Servo motor shaft, 6,000 a year. Positions are from the motor's mounting face, + toward the driven machine.

| Neighbour | Interface |
|---|---|
| Machine | 24 j6, 0 to +50; key 8 x 7 x 36, 7 from the tip; M8 thread |
| Front bearing | bore 30, inner ring 40 outside, -15 to -31, held both ways |
| Rotor sheets | bore 32, -54 to -118, inward tab 5.9 wide and 1.6 high; a 3.04 mm plate at each end |
| Inertia ring | bore 28, 41 long, starts 1 mm behind the rear plate; key 8 x 7 x 36 |
| Rear bearing | bore 20, -171 to -185 |
| Encoder | taper 9 mm, 1:10, -193 to -203; M4 screw |

Loads: 36 N m either way, 900 N across at +25, 300 N along. Speed up to 4,000 rpm. Rotor parts must have no play when the motor reverses.

The rotor's parts and the rear bearing go on from the rear, so the diameters step down that way: 37, 32, 28, 26 and 20 mm. The 37 mm shoulder backs the front bearing on one side and the rotor's front plate on the other. A circlip groove holds the bearing from the front, and the collar ahead is 29.9 mm so that the bearing slides over it.

C45 is enough. Where the front keyway ends, at +7, the shaft counts as a 20 mm bar: bending is 900 x 18 / 785 = 21 MPa and torsion 36,000 / 1,571 = 23 MPa, before notch effects. The shaft is turned from bar, its keyways are milled and its seats ground between centres.

Reversing torque rules out sliding fits. The sheets' seat is 0.04 mm oversize and the ring's 0.03 mm. A way 6 mm wide clocks the sheets' tabs. The ring stops on the step at -122, not on the sheets, so the height of their stack does not move it. A second groove takes the circlip behind the ring.

The model, in CadQuery:

```python
"""Shaft."""

import math
import cadquery as cq

LEAD = 0.5  # lead-in chamfer
PITCH = {3: 0.5, 4: 0.7, 5: 0.8, 8: 1.25}
FRONT_BEARING = (30, 62, 16, 40)
REAR_BEARING = (20, 47, 14, 28.6)
FRONT_BEARING_Z = -31  # its rear face
REAR_BEARING_Z = -185
SHEET = 0.5
LAYERS = 128
STACK = LAYERS * SHEET
STACK_FRONT = -54
STACK_REAR = STACK_FRONT - STACK
END_D = 24
END_L = 50
KEY_W, KEY_H, KEY_L = 8, 7, 36
KEY_FROM_TIP = 7
KEYWAY_DEPTH = 4
KEYWAY_W = KEY_W - 0.02  # P9: the key is driven in
END_THREAD_DEPTH = 18
END_CLEAR_D, END_CLEAR_DEPTH, END_CENTRE_D = 8.4, 6, 12.2
COLLAR_D = 29.9
SEAT_FIT = 0.01  # k5 under the bearings
SHOULDER_D = 37
CORE_D = 32
CORE_FIT = 0.04
RING_SEAT_D = 28
RING_FIT = 0.03  # H7/s6: no backlash at the key when the motor reverses
RING_SEAT_END = -168
REAR_SHOULDER_D = 26
TAIL_D = 18
TAIL_END = -190
TAPER_D, TAPER_L = 9, 10  # 1:10, the encoder's
TAPER_Z = -193
SHAFT_REAR = TAPER_Z - TAPER_L
TAIL_THREAD = 10
TAIL_CENTRE_D = 5.5
CLIP_SLOT = 1.6
FRONT_CLIP = (28.6, 5, 3.5)  # DIN 471: groove, lug, back
RING_CLIP = (26.6, 4.7, 3.2)
TAB_W = 6
TAB_WAY_DEPTH = 1.8
BALANCE_T = 3.04
INERTIA_L = 41
STACK_ROOM = 1  # the ring stops on the shaft's shoulder, whatever the height of the stack
CORE_END = STACK_REAR - BALANCE_T - STACK_ROOM
INERTIA_Z = CORE_END - INERTIA_L


def slope(length, angle):
    return length * math.tan(math.radians(angle))


FRONT_SEAT = FRONT_BEARING_Z + FRONT_BEARING[2]
CORE_FRONT = STACK_FRONT + BALANCE_T
END_KEY_Z = END_L - KEY_FROM_TIP - KEY_L / 2
RING_KEY_Z = INERTIA_Z + INERTIA_L / 2


def turned(*points):
    """A section revolved about z, from (diameter, z) corners."""
    return cq.Workplane("XZ").polyline([(d / 2, z) for d, z in points]).close().revolve(360, (0, 0, 0), (0, 1, 0))


def core_pin(d, start, end, draft):
    """A cone along z that is d across at start and narrows toward end."""
    return turned((0, start), (d, start), (d - 2 * slope(abs(end - start), draft), end), (0, end))


def tapped(d, depth):
    """A blind thread down from z = 0, drilled three pitches deeper."""
    core, floor = round(d - PITCH[d], 1), depth + 3 * PITCH[d]
    return turned((0, 0), (d, 0), (d, -depth), (core, -depth), (core, -floor), (0, -floor - slope(core / 2, 20)))


def slot_cutter(length, width, floor, z):
    """A slot along z, from its floor outward along y."""
    plane = cq.Plane(origin=(0, floor, z), xDir=(0, 0, 1), normal=(0, 1, 0))
    return cq.Workplane(plane).slot2D(length, width).extrude(KEY_H)


def shaft_profile():
    """(diameter, z) from the tip to the rear end."""
    front, rear = FRONT_BEARING[0] + SEAT_FIT, REAR_BEARING[0] + SEAT_FIT
    core, ring, rear_seat = CORE_D + CORE_FIT, RING_SEAT_D + RING_FIT, REAR_BEARING_Z + REAR_BEARING[2]
    return [(END_D - 2, END_L), (END_D, END_L - 1), (END_D, 0), (COLLAR_D - 2 * LEAD, 0), (COLLAR_D, -LEAD), (COLLAR_D, FRONT_SEAT), (front, FRONT_SEAT),
            (front, FRONT_BEARING_Z), (SHOULDER_D - 2 * LEAD, FRONT_BEARING_Z), (SHOULDER_D, FRONT_BEARING_Z - LEAD), (SHOULDER_D, CORE_FRONT),
            (core, CORE_FRONT), (core, CORE_END + LEAD), (core - 2 * LEAD, CORE_END), (ring, CORE_END),
            (ring, RING_SEAT_END + LEAD), (ring - 2 * LEAD, RING_SEAT_END), (REAR_SHOULDER_D, RING_SEAT_END), (REAR_SHOULDER_D, rear_seat),
            (rear, rear_seat), (rear, REAR_BEARING_Z - LEAD), (rear - 2 * LEAD, REAR_BEARING_Z - 2 * LEAD), (TAIL_D, REAR_BEARING_Z - 2 * LEAD),
            (TAIL_D, TAIL_END), (TAPER_D, TAIL_END), (TAPER_D, TAPER_Z), (TAPER_D - TAPER_L / 10, SHAFT_REAR)]


CLIP_GROOVES = [(FRONT_CLIP[0], FRONT_SEAT), (RING_CLIP[0], INERTIA_Z - CLIP_SLOT)]  # diameter, rear flank
KEYWAYS = [(END_D / 2 - KEYWAY_DEPTH, END_KEY_Z), (RING_SEAT_D / 2 - KEYWAY_DEPTH, RING_KEY_Z)]  # floor, middle
TAB_WAY = (CORE_END - TAB_W / 2, CORE_FRONT - LEAD)  # rear and front end

centre_depth = (END_CENTRE_D - END_CLEAR_D) / 2 / math.tan(math.radians(30))
shaft = turned((0, END_L), *shaft_profile(), (0, SHAFT_REAR))
for d, z in CLIP_GROOVES:
    shaft = shaft.cut(turned((d, z), (SHOULDER_D, z), (SHOULDER_D, z + CLIP_SLOT), (d, z + CLIP_SLOT)))
for floor, z in KEYWAYS:
    shaft = shaft.cut(slot_cutter(KEY_L, KEYWAY_W, floor, z))
shaft = shaft.cut(slot_cutter(TAB_WAY[1] - TAB_WAY[0], TAB_W, CORE_D / 2 - TAB_WAY_DEPTH, sum(TAB_WAY) / 2))

end_centre = turned((0, 0), (END_CENTRE_D, 0), (END_CLEAR_D, -centre_depth), (END_CLEAR_D, -END_CLEAR_DEPTH), (0, -END_CLEAR_DEPTH - slope(END_CLEAR_D / 2, 20)))
for tool in (tapped(8, END_THREAD_DEPTH), end_centre):
    shaft = shaft.cut(tool.translate((0, 0, END_L)))
for tool in (tapped(4, TAIL_THREAD), core_pin(TAIL_CENTRE_D, 0, -4, 30)):
    shaft = shaft.cut(tool.rotate((0, 0, 0), (1, 0, 0), 180).translate((0, 0, SHAFT_REAR)))

result = shaft
```
